The claw's servo needs a pinion on its plastic horn. Use the shaft as axis, with heights from the underside of the servo's ears toward the shaft's end.

The servo's fixed collar, 11.6 mm across, ends at 10.8. The horn's hub is 7.2 mm across and runs from 11.3 to 15. Its single arm is 1.5 mm thick with its outer face at 15; it is 5.4 mm wide at the root, narrows to 3.2 and reaches 16 mm. It is not to be cut.

The mating wheel has 18 teeth of module 1.5 at 25° pressure angle, with a profile shift of −0.1. Its centre is 21 mm away and its teeth lie between 11.5 and 14.9. In use the pinion turns only 73°, and the wheel never comes nearer than 90° to the horn's arm.

Torque reaches 0.18 N m when the servo stalls on a gripped piece. Quantity: 150 a year.

A centre distance of 21 mm with an 18-tooth wheel leaves 10 teeth. At 25° that is just under the 11 or so that avoid undercut, and a shift of +0.1 makes up the difference and matches the wheel. The root fillets have 0.5 mm radius.

At stall a tooth carries 0.18/0.0075 = 24 N. A press fit on a smooth hub should not be trusted with that torque, so the horn's arm drives the gear through a slot 1.5 mm deep, with 0.1 mm of play a side. The wheel never reaches that part of the gear, so the two tooth gaps beside the arm are filled in solid to back the slot.

The bore is reamed to 7.17 mm, a light press that only centres the gear. The gear is 3.9 mm thick. It covers the wheel's teeth, stops 0.3 mm short of the collar, and is trapped between collar and arm. Solid PLA, printed flat in fine layers with the slot up.

The part in build123d (millimetres):

```python
"""Drive gear. It is pressed over the horn's hub; the horn's arm drives it by the slot on top, along +x.
z = 0 is the face toward the servo, 11.1 above the underside of the ears."""

import math
from build123d import *

LEAD_IN = 0.4  # chamfer at both mouths of the bore
HORN_T = 1.5
HORN_HUB_D, HORN_ROOT_W, HORN_TIP_W, HORN_REACH = 7.2, 5.4, 3.2, 16
MODULE = 1.5
PINION_TEETH = 10
SHIFT = 0.1
BACKLASH = 0.15
GEAR_PRESSURE, ROOT_FILLET = 25, 0.5  # thick, rounded roots bear the stalled servo
PINION_T = 3.9
PINION_WEB_R = MODULE * (PINION_TEETH / 2 + 1 + SHIFT)  # the two idle tooth gaps beside the horn's arm are filled to the tips
PINION_BORE = 7.17  # reamed 9/32 inch, oversize: a light press that only centres it on the horn's hub
SLOT_PLAY = 0.1  # on each side of the horn's arm


def polar(length, angle, start=(0, 0)):
    return (start[0] + length * math.cos(math.radians(angle)), start[1] + length * math.sin(math.radians(angle)))


def tapered(a, ra, b, rb):
    """Two round ends with straight flanks."""
    along = math.degrees(math.atan2(b[1] - a[1], b[0] - a[0]))
    off = math.degrees(math.acos((ra - rb) / math.dist(a, b)))
    with BuildSketch() as bar:
        with BuildLine():
            ThreePointArc(polar(ra, along + off, a), polar(-ra, along, a), polar(ra, along - off, a))
            Line(polar(ra, along - off, a), polar(rb, along - off, b))
            ThreePointArc(polar(rb, along - off, b), polar(rb, along, b), polar(rb, along + off, b))
            Line(polar(rb, along + off, b), polar(ra, along + off, a))
        make_face()
    return bar.sketch


def horn_outline(arms, play=0.0):
    """A servo horn seen along its shaft, first arm on +x."""
    with BuildSketch() as horn:
        Circle(HORN_HUB_D / 2 + play)
        for k in range(arms):
            add(tapered((0, 0), HORN_ROOT_W / 2 + play, polar(HORN_REACH - HORN_TIP_W / 2, 180 * k), HORN_TIP_W / 2 + play))
    return horn.sketch


def gear_outline(teeth, first, count, shift=0.0):
    """Involute teeth: count of them from the angle first. With fewer than all, it closes through the centre."""
    pitch_r, pressure = MODULE * teeth / 2, math.radians(GEAR_PRESSURE)
    base_r, root_r, tip_r = pitch_r * math.cos(pressure), pitch_r + MODULE * (shift - 1.25), pitch_r + MODULE * (shift + 1)
    thickness = MODULE * (math.pi / 2 + 2 * shift * math.tan(pressure)) - BACKLASH / 2

    def half(r):
        roll = math.acos(min(base_r / r, 1))
        return math.degrees(thickness / (2 * pitch_r) + math.tan(pressure) - pressure - math.tan(roll) + roll)

    step, flank = 360 / teeth, half(base_r)
    foot = flank + math.degrees(math.asin(ROOT_FILLET / (root_r + ROOT_FILLET)))  # where the fillet meets the root circle
    neck_r = math.sqrt(root_r * (root_r + 2 * ROOT_FILLET))  # and where it meets the flank
    radii = [base_r + (tip_r - base_r) * (k / 4) ** 1.5 for k in range(5)]
    with BuildSketch() as gear:
        with BuildLine():
            for middle in (first + k * step for k in range(count)):
                for way in (-1, 1):
                    RadiusArc(polar(root_r, middle + way * foot), polar(neck_r, middle + way * flank), -way * ROOT_FILLET)
                    Line(polar(neck_r, middle + way * flank), polar(base_r, middle + way * flank))
                    Spline(*[polar(r, middle + way * half(r)) for r in radii])
                CenterArc((0, 0), tip_r, middle - half(tip_r), 2 * half(tip_r))
                CenterArc((0, 0), root_r, middle + foot, step - 2 * foot)
            if count < teeth:
                Polyline(polar(root_r, first + count * step - foot), (0, 0), polar(root_r, first - foot))
        make_face()
    return gear.sketch


def bore(d, length):
    """A through hole from z = 0 up, with a lead-in at both ends."""
    with BuildPart() as hole:
        with BuildSketch(Plane.XZ):
            Polygon((0, 0), (d / 2 + LEAD_IN, 0), (d / 2, LEAD_IN), (d / 2, length - LEAD_IN), (d / 2 + LEAD_IN, length), (0, length), align=None)
        revolve(axis=Axis.Z)
    return hole.part


with BuildPart() as gear:
    extrude(gear_outline(PINION_TEETH, 0, PINION_TEETH, SHIFT), amount=PINION_T, dir=(0, 0, 1))
    # Web that carries the slot's walls and floor
    step = 360 / PINION_TEETH
    with BuildSketch():
        with BuildLine():
            CenterArc((0, 0), PINION_WEB_R, -step, 2 * step)
            Polyline(polar(PINION_WEB_R, step), (0, 0), polar(PINION_WEB_R, -step))
        make_face()
    extrude(amount=PINION_T, dir=(0, 0, 1))
    add(bore(PINION_BORE, PINION_T), mode=Mode.SUBTRACT)
    with BuildSketch(Plane.XY.offset(PINION_T)):
        add(horn_outline(1, SLOT_PLAY))
    extrude(amount=-HORN_T, mode=Mode.SUBTRACT)

result = gear.part
```
